At the front of each telescope axis, a sealed bearing's outer ring of 115 mm diameter stands 4 mm out of a round aluminium housing and must be held in its seat through a shim of 105 × 115 × 0.5 mm. The housing is 190 mm across with six M8 threads on a 165 mm circle; through the middle turns a shaft of 85 mm, whose 150 mm flange passes 13.5 mm in front of the housing's face. The part takes up to 0.8 kN outward along the axis, should keep dust out of the bearing between -10 and 40 °C, and is needed 24 times a year.

There are only 13.5 mm before the turning flange, so the part is a thin ring with nothing standing out of it. It is turned from thick aluminium 6061-T6 tube, 190 mm outside and 12 mm thick, which leaves a gap of 1.5 mm. The six M8 screws are countersunk for the same reason.

A recess of 115.1 mm, 4.1 mm deep, fits over the standing bearing ring and centres the cap on it. Its depth is the ring's 4 mm plus only 0.1 mm. With room for the whole 0.5 mm shim it would be too deep: a shim can only be peeled thinner, so even at nominal sizes the cap would touch the ring without nipping it. Bearings of this size may be up to 0.15 mm narrower than nominal, and a second one lies behind this one in the housing, so the ring can stand 0.3 mm lower and would be loose by as much. The recess of 4.1 mm leaves 0.1 to 0.4 mm over the ring. The shim is peeled at assembly to between 0.12 and 0.42 mm, until the cap nips the ring by 0.02 mm.

The bore is 104 mm. The lip therefore presses on the outer ring's rim only, and clears the 85 mm shaft by 9.5 mm all round. With 0.8 kN outward, each screw carries about 130 N. The narrow gap under the flange keeps coarse dust away, and the bearing's own seals keep out the fine dust that passes it.

The part in build123d (millimetres):

```python
"""Bearing cap. It centres on the front bearing and holds it in through a shim."""

import math
from build123d import *

def sin(a):
    return math.sin(math.radians(a))


def cos(a):
    return math.cos(math.radians(a))


def polar(r, a, centre=(0, 0)):
    return (centre[0] + r * cos(a), centre[1] + r * sin(a))


def circle_of(r, count, start=0):
    return [polar(r, start + 360 * k / count) for k in range(count)]


def on_top(points, z=0):
    """Sites for holes and screws on the face at height z. A site's z points out of the work."""
    return [Pos(x, y, z) for x, y in points]


CLEAR = {3: 3.4, 4: 4.5, 4.2: 5, 4.8: 6, 5: 5.5, 6: 6.6, 6.3: 7, 8: 9, 10: 11, 12: 13.5, 14: 16, 16: 17, 20: 24}
BEARING_7015 = (75, 115, 20)
HOUSING_D = 190
HOUSING_BOLTS = circle_of(82.5, 6)
FRONT_BEARING = -16
SHIM_ROOM = 0.1  # over the ring with both bearings at full width; up to 0.4 with narrow ones, and the 0.5 shim is peeled to suit
BEARING_CAP_T = 12
BEARING_TOP = FRONT_BEARING + BEARING_7015[2]


def countersink(sites, d):
    """For ISO 10642 screws."""
    with Locations(sites):
        CounterSinkHole(CLEAR[d] / 2, 1.12 * d + 0.04, counter_sink_angle=90)


def half_section(corners):
    """The half section of a turned piece from its corners: diameter, z and, where it is broken, a chamfer."""
    points, spots = [], [Vector(c[0] / 2, c[1]) for c in corners]
    for k, corner in enumerate(corners):
        near = (spots[k - 1], spots[(k + 1) % len(spots)])
        points += [spots[k] + (n - spots[k]).normalized() * corner[2] for n in near] if len(corner) > 2 else [spots[k]]
    return Plane.XZ * Face(Wire.make_polygon(points))


def turned(*corners):
    revolve(half_section(corners), Axis.Z)


register, depth = BEARING_7015[1] + 0.1, BEARING_TOP + SHIM_ROOM
with BuildPart() as p:
    turned((register, 0, 0.5), (HOUSING_D, 0, 0.5), (HOUSING_D, BEARING_CAP_T, 1), (104, BEARING_CAP_T, 0.5), (104, depth), (register, depth))
    countersink(on_top(HOUSING_BOLTS, BEARING_CAP_T), 8)

result = p.part
```
